A small jar collects waste ink at the end of a printing machine. It is 50 mm in diameter and 60 mm high, weighs 0.12 kg when full, and stands on a floor plate with its axis 34 mm from an upright metal arm. It must not tip over when the machine is moved or knocked, and the user has to take it out upward with one hand, without tools, to empty it. The arm has two M4 threads, 53 mm above the floor plate and 15 mm to each side of the jar's axis. A pump's motor hangs over the jar, 54 mm above its top. Ink will drip on the part. Each of our 200 machines a year has one.

The floor plate already carries the jar's weight, so this part only has to stop it from tipping. A ring does that and leaves the way up free: the jar is clear of it after rising 40 mm, and the pump's motor leaves 54 mm. It sits 38 mm above the floor, higher than the middle of the full jar, so a knock presses the jar against the ring instead of rolling it over the edge.

The ring and its fixing flange are one piece of 2 mm 5052 with a single bend, laser-cut. The hole is 51 mm, which leaves the jar half a millimetre all round, or about 0.4 mm once the part is coated. The plate is 62 mm wide, so at least 5 mm of metal stays beside the hole, and its free end is rounded because a hand reaches past it. The flange stands up against the arm with two 4.5 mm holes for the M4 screws. Powder coat keeps the ink off the metal.

The model, in CadQuery:

```python
"""Jar holder. A ring round the waste jar, above its centre of mass; the jar lifts out.

Drawn where it sits in the machine: the arm's face is at x = -1318, the top of the floor plate at z = 30, the jar's axis at x = -1284, y = 21.
"""

import cadquery as cq

CLEAR = {3: 3.4, 4: 4.5, 5: 5.5, 6: 6.6}
TRAY_T = 2
BEAM_END = 1318
ARM_Y = (-4, 46)
BOTTLE_AT = (-1284, sum(ARM_Y) / 2)
BOTTLE_D = 50
JAR_RING_Z, JAR_RING_W, JAR_SCREWS = 68, 62, [(BOTTLE_AT[1] + s * 15, 83) for s in (-1, 1)]


def side(x):
    """Sketches in y and z, facing right."""
    return cq.Workplane("YZ", origin=(x, 0, 0))


def front(y):
    """Sketches in x and z, facing forward."""
    return cq.Workplane("XZ", origin=(0, y, 0))


def level(z):
    """Sketches in x and y, facing up."""
    return cq.Workplane("XY", origin=(0, 0, z))


(x, y), half, t = BOTTLE_AT, JAR_RING_W / 2, TRAY_T
top = JAR_SCREWS[0][1] + 8

bracket = (
    front(y)
    .polyline([
        (-BEAM_END, top),
        (-BEAM_END, JAR_RING_Z),
        (x, JAR_RING_Z),
        (x, JAR_RING_Z + t),
        (-BEAM_END + t, JAR_RING_Z + t),
        (-BEAM_END + t, top),
    ])
    .close()
    .extrude(half, both=True)
    .edges("|Y and <X and <Z")
    .fillet(2 * t)
    .edges(cq.selectors.NearestToPointSelector((-BEAM_END + t, y, JAR_RING_Z + t)))
    .fillet(t)
)

ring = (
    level(JAR_RING_Z)
    .center(x + half / 2, y)
    .rect(half, JAR_RING_W)
    .extrude(t)
    .edges("|Z and >X")
    .fillet(half - 1)
)

result = (
    bracket.union(ring)
    .cut(level(JAR_RING_Z).center(x, y).circle((BOTTLE_D + 1) / 2).extrude(t))
    .cut(side(-BEAM_END).pushPoints(JAR_SCREWS).circle(CLEAR[4] / 2).extrude(t))
)
```
